On each swing arm of a tracked robot, this part centres a coil spring of 34 mm inside diameter and strikes a polyurethane buffer when the arm has risen 10 degrees. With the arm's pivot as origin at normal ride, the arm's 8 mm cross plate has its face 44 mm out and a 12.2 mm hole on the spring's axis, 55 mm up; the 30 mm wide buffer faces it from inside the spring's far end, with its face 5 mm beyond the pivot. A hard landing puts 5.7 kN on the buffer, mud gets in, and 320 are needed a year.

One turned piece does both jobs, since the buffer sits inside the coil. It is S235, because it is welded to the arm's plate.

- **Pilot:** 12 mm, reaching 7 mm into the 8 mm plate, which leaves 1 mm at the back for weld.
- **Collar:** 31 mm across and 4 mm high, with 1.5 mm of room each side inside the spring. It centres the spring without gripping it.
- **Post:** 22 mm, 6 mm clear of the coil all round, so the spring can bend as the arm tilts. A cone joins it to the collar.

The length follows from the stop. A 38 mm post ends 6 mm out from the pivot. Its flat end has a radius of 8 mm, so its top edge is 63 mm up. At 10 degrees that edge has moved to 6 cos 10° - 63 sin 10° = -5.0 mm, where the buffer's face is.

The landing load first meets that edge, 8 mm off the axis, and makes 5,700 / 380 + 5,700 x 8 / 1,045 = 59 MPa in the post.

CAD program (build123d, mm):

```python
"""Spring spigot. Its collar centres the spring, and its post runs inside the coil to the buffer.

z = 0 is the face of the arm's plate, 44 mm out from the pivot, on the spring's axis; +z points to the buffer.
"""

from build123d import *

ARM_WEB = 8
POST_D = 22
POST_L = 38


def half_section(points):
    """Radii and heights of a turned piece, ready to revolve about Z."""
    with BuildSketch(Plane.XZ) as section:
        with BuildLine():
            Polyline(*points, close=True)
        make_face()
    return section.sketch


pilot, r = 1 - ARM_WEB, POST_D / 2
with BuildPart() as spigot:
    revolve(half_section([(0, pilot), (5.5, pilot), (6, pilot + 0.5), (6, 0), (15.5, 0), (15.5, 4), (r, 7), (r, POST_L - 1), (r - 3, POST_L), (0, POST_L)]), Axis.Z)

result = spigot.part
```
